This is the last gear before the screw of a gate actuator. It drives through the tangs of a wrap spring brake, and so releases the brake as it turns. Lengths run rearward from the front washer.

- Mating gear: 19 teeth, module 2, 20°, 50 mm away, at 16.7 to 28.7 mm. Ratio 31:19.
- It turns on a hub 19.88 mm across, between washers at 0 and 30.5 mm. The hub's lobe lies between the tangs and ends at 22.3 mm.
- Tangs: 3 mm wide, parallel to rays 120° apart and 3 mm inside them, at 0.95 to 21.8 mm, reaching in to 13.6 mm radius. The coil is 42 mm inside.
- It must push either tang toward the other, with 15° of free turn.
- A 54 mm sleeve ends at 21.9 mm. A bearing housing, 52 mm outside and 29 inside, starts at 29.
- 735 rpm; 3.3 N m at most, by hand drive.
- Greased, -40 to +85 °C.
- 20,000 a year.

Teeth and claw in one piece need no joint between them. Both are straight along the axis, which suits pressing from steel powder, followed by hardening and a ground bore.

- **Teeth:** 31 of module 2 fit the 50 mm centres. Sleeve and bearing housing leave 7.1 mm between them, so the teeth are 6 mm wide, with 0.6 and 0.5 mm clear. The tooth force is 3.3 / 0.031 = 106 N. With a form factor of 0.36 that bends the root with 106 / (6 x 2 x 0.36) = 25 MPa.
- **Claw:** a sleeve segment 21.8 mm long, of 20 mm bore and 38 outside, 2 mm clear of the coil. It takes the space outside the tangs, less 15°. Without that free angle it would block both tangs, and the coil couldn't open to brake.
- **Rear collar:** it reaches into the housing's 29 mm bore, to within 0.2 mm of the rear washer. That washer and the hub's lobe keep the gear in place.

The part in CadQuery (millimetres):

```python
"""Output gear. Z runs rearward from the front face of the teeth, 22.5 mm behind the front washer.

PLATE_Z, BEARING_Z, HUB_Z and OUTPUT_Z count from a plane 17.5 mm behind that washer.
"""

from math import acos, cos, pi, radians, sin, tan
import cadquery as cq

PLATE_Z = -20
BEARING_Z = 15.5
WASHER_T = 2.5
HUB_D = 20
HUB_Z, HUB_L = PLATE_Z + WASHER_T, BEARING_Z - PLATE_Z - 2 * WASHER_T  # between two washers
DRUM_D = 48
WIRE_W = 3
TANG_ANGLE = 60
TANG_BEND = 3
CLAW_D = 38
CLAW_L = 21.8
LOST_MOTION = 15
COARSE = 2
OUTPUT_TEETH = 31
OUTPUT_W = 6
OUTPUT_Z = 5
END_PLAY = 0.2


def polar(r, angle):
    return (r * cos(angle), r * sin(angle))


def teeth(module, count, shift=0):
    """The outline of an involute spur gear, 20 degrees, with a tooth on +X."""
    pitch = module * count / 2
    base, root, tip = pitch * cos(radians(20)), pitch + (shift - 1.25) * module, pitch + (shift + 1) * module
    involute = lambda r: tan(acos(base / r)) - acos(base / r)
    half = lambda r: (pi / 2 - 0.08 + 2 * shift * tan(radians(20))) / count + involute(pitch) - involute(r)  # thinned for backlash
    foot = max(base, root + 0.3 * module)
    flank = pitch + shift * module
    outline = cq.Workplane("XY").moveTo(*polar(foot, -half(foot)))
    for k in range(count):
        a, b = 2 * pi * k / count, 2 * pi * (k + 1) / count
        outline = (
            outline.threePointArc(polar(flank, a - half(flank)), polar(tip, a - half(tip)))
            .lineTo(*polar(tip, a + half(tip)))
            .threePointArc(polar(flank, a + half(flank)), polar(foot, a + half(foot)))
            .threePointArc(polar(root, (a + b) / 2), polar(foot, b - half(foot)))
        )
    return outline.close()


def between_tangs(gap, reach, short):
    """The sector between the spring's tangs, gap from their centre lines, and so many degrees short of the front one."""
    first, second = radians(-TANG_ANGLE), radians(TANG_ANGLE - short)
    middle = (first + second) / 2
    x, y = polar((TANG_BEND + gap) / sin(second - middle), middle)
    corners = [(x + reach * cos(angle), y + reach * sin(angle)) for angle in (first, middle, second)]
    return cq.Workplane("XY").polyline([(x, y), *corners]).close()


claw = (
    cq.Workplane("XY")
    .circle(CLAW_D / 2)
    .circle(HUB_D / 2)
    .extrude(-CLAW_L)
    .cut(between_tangs(-WIRE_W / 2 - 0.04, DRUM_D, -LOST_MOTION).extrude(-CLAW_L))
)

# the boss narrows at 30 degrees toward the rear washer
boss_r = HUB_D / 2 + 2
boss_z = HUB_Z + HUB_L - OUTPUT_Z - END_PLAY
boss = (
    cq.Workplane("XZ")
    .polyline([
        (0, OUTPUT_W),
        (boss_r + (boss_z - OUTPUT_W) * tan(radians(30)), OUTPUT_W),
        (boss_r, boss_z),
        (0, boss_z),
    ])
    .close()
    .revolve(360, (0, 0), (0, 1))
)

gear = (  # its claw winds the spring smaller when the motor turns
    teeth(COARSE, OUTPUT_TEETH)
    .extrude(OUTPUT_W)
    .union(boss)
    .cut(cq.Workplane("XY").circle(HUB_D / 2).extrude(2 * OUTPUT_W))
    .union(claw)
)

result = gear
```
